This part joins a drone's hub to one of its rotors. There are six in each aircraft, 4,800 a year. Lengths run from its inner end.

1. The inner end stands on the floor of a 35.15 mm socket, 61 mm deep. M2.5 screws enter from both sides at 28 mm.
2. The rotor's pod grips 35 mm round stock from 392 to 449 mm. An M2.5 screw enters from above at 431 mm.
3. The rotor's shaft is at 499 mm and lifts 120 N.
4. An 8 mm power cable and up to two thinner leads run inside with slack for folding. They want at least 28 mm clear, so no screw may stand into the bore.
5. Water must drain, and on two of the arms one lead must leave, through a 7 mm opening underneath at 419 mm.
6. It meets rain and pesticide, and has to be cheap to replace after a crash.

Both neighbours grip 35 mm round stock, so what is left to choose is the material and the wall. Stock phenolic laminate tube is light, doesn't corrode and costs far less than carbon. It only needs sawing to 449 mm and drilling in a jig.

The worst section is at the socket's mouth, 61 mm along. There the rotor bends it with 120 N x 438 mm = 53 N m. A 1.5 mm wall has a section modulus of 1,270 mm³, so the stress is 41 MPa. It also leaves a 32 mm bore for the cables. The tube is springy: with a modulus of about 7 GPa the rotor rises some 22 mm at full thrust, which has to be tested in flight.

The screw holes are 2.7 mm, an easy fit for M2.5. In the socket they lie at the tube's sides, where bending stress is lowest. The 7 mm drain is near the outer end, where the moment is small.

The part in CadQuery (millimetres):

```python
"""Arm tube."""

import cadquery as cq

MOTOR_R = 770  # centre to rotor shaft
HINGE_R = 266  # centre to the stop face of the arm hinge
TUBE_SCREW_HOLE = 2.7
SLEEVE_FLOOR = 5
TUBE_SCREW_X = 33
TUBE_D, TUBE_WALL = 35, 1.5
TUBE_END = -50
TUBE_L = MOTOR_R + TUBE_END - HINGE_R - SLEEVE_FLOOR
POD_SCREW_X, DRAIN_X, DRAIN_D = -68, -80, 7

TUBE_FROM = HINGE_R + SLEEVE_FLOOR

tube = (
    cq.Workplane("YZ")
    .circle(TUBE_D / 2)
    .circle(TUBE_D / 2 - TUBE_WALL)
    .extrude(TUBE_L)
)
tube_screw = (
    cq.Workplane("XZ")
    .moveTo(TUBE_SCREW_X - SLEEVE_FLOOR, 0)
    .circle(TUBE_SCREW_HOLE / 2)
    .extrude(TUBE_D, both=True)
)
pod_screw = (
    cq.Workplane("XY")
    .moveTo(MOTOR_R + POD_SCREW_X - TUBE_FROM, 0)
    .circle(TUBE_SCREW_HOLE / 2)
    .extrude(TUBE_D)
)
drain = (
    cq.Workplane("XY")
    .moveTo(MOTOR_R + DRAIN_X - TUBE_FROM, 0)
    .circle(DRAIN_D / 2)
    .extrude(-TUBE_D)
)

result = tube.cut(tube_screw).cut(pod_screw).cut(drain)
```
